The gear drive of a travelling carriage is shifted toward its rack to set the backlash, and this part backs the M8 screw that pushes it. The drive's mount stands on a flat steel plate; its straight edge is 16 mm high and moves by 1.25 mm either way. The plate has two M6 threads, 34 mm apart, on a line 18 mm from that edge and centred on the push. At the drive's peak of 4500 N the teeth press the pinion back with 4500 × tan 20° = 1.6 kN, all of which may reach the screw. A lock nut, 13 mm across its flats, sits on the side away from the mount. One goes into each of 40 machines a year.

A short piece of S235 flat bar does this: 50 × 16 × 20 mm high, sawn, drilled, tapped and zinc-plated.

The M8 thread runs through the full 16 mm, twice its diameter. It lies 10 mm above the plate, so the screw meets the mount's 16 mm edge squarely, and the nut's corners, 7.5 mm from the axis, turn clear of the plate.

Two 6.6 mm holes take M6 screws down into the plate. They leave 9.7 mm of steel to the M8 thread. Tightened to about 9 kN each, the screws hold 2 × 9 × 0.15 = 2.7 kN by friction, more than the 1.6 kN push. With the block centred on the screws' line, 10 mm stays open between it and the mount.

The model, in CadQuery:

```python
"""Jack block."""

import cadquery as cq

CLEAR = {4: 4.5, 5: 5.5, 6: 6.6, 8: 9, 10: 11, 12: 13.5, 16: 17.5}


def grid(xs, ys):
    return [(x, y) for x in xs for y in ys]


def both(size):
    return (-size, size)


JACK_BLOCK = (50, 16, 20)
JACK_BLOCK_SCREWS = grid(both(17), [0])


def make_jack_block():
    _, width, h = JACK_BLOCK
    bar = (
        cq.Workplane("XY")
        .box(*JACK_BLOCK, centered=(True, True, False))
        .faces(">Z")
        .workplane(origin=(0, 0, h))
        .pushPoints(JACK_BLOCK_SCREWS)
        .hole(CLEAR[6])
    )
    # A hole of a thread's own diameter is tapped through.
    tapped = cq.Workplane("XZ", origin=(0, width / 2, h / 2)).circle(8 / 2).extrude(width)
    return bar.cut(tapped)


result = make_jack_block()
```
